Two bent sheet brackets meet web to web in the middle of a robot's leg, and something behind them must take the screws and line them up. The webs are 2 mm each, or 2 and 3 mm. Both have a 10 mm centre hole, four 2.7 mm holes on a 22 mm circle at 45°, and two 3.03 mm holes on the same circle at 90° and 270°.

Screws are M2.5 × 8, entering from the far side. Behind the near web there is only 4.5 mm before a servo's tail. Once the servos are in, no tool reaches this side.

The joint sees 2.1 N m in walking and 10 N m if a servo stalls, bending about the line through the 3.03 mm holes. We need 24 a year.

No tool can hold loose nuts here, so one plate carries all four threads. It is 4 mm thick, inside the 4.5 mm gap, and an 8 mm screw through two 2 mm webs ends flush with its back.

At a stall, 10 N m acts on screw pairs 15.6 mm apart: 640 N a pair, 320 N a screw, on threads 3 to 4 mm long.

Screws in 2.7 mm holes would let the brackets shift, so two 3 mm dowels are pressed into reamed 2.98 mm holes. They stand out 4 mm and locate both webs.

The plate is a 28 mm disc of 6061, its outline and centre hole laser-cut. A laser places holes to about 0.1 mm and a reamer follows the hole it finds, but two dowels in 3.03 mm holes forgive only 0.03 mm in their spacing. So the six small holes are drilled in one clamping on a CNC mill, then tapped and reamed. Its centre hole is 10.3 mm, a little over the webs'.

The model, in CadQuery:

```python
"""Nut plate."""

import math
import cadquery as cq

DISC_D = 28
DISC_CIRCLE = 22  # circle of the webs' screw and dowel holes
PILOT_D = 10
PILOT_HOLE = PILOT_D + 0.3
DOWEL_D = 3
DOWEL_TIGHT = DOWEL_D - 0.02
NUT_PLATE_T = 4


def on_disc(*angles):
    return [(DISC_CIRCLE / 2 * math.cos(math.radians(a)), DISC_CIRCLE / 2 * math.sin(math.radians(a))) for a in angles]


WEB_HOLES = on_disc(45, 135, 225, 315)
WEB_DOWELS = on_disc(90, 270)

plate = (
    cq.Workplane("XY")
    .circle(DISC_D / 2)
    .circle(PILOT_HOLE / 2)
    .extrude(NUT_PLATE_T)
    .faces(">Z")
    .workplane(origin=(0, 0, NUT_PLATE_T))
    .pushPoints(WEB_HOLES)
    .hole(2.5)
    .pushPoints(WEB_DOWELS)
    .hole(DOWEL_TIGHT)
)

result = plate
```
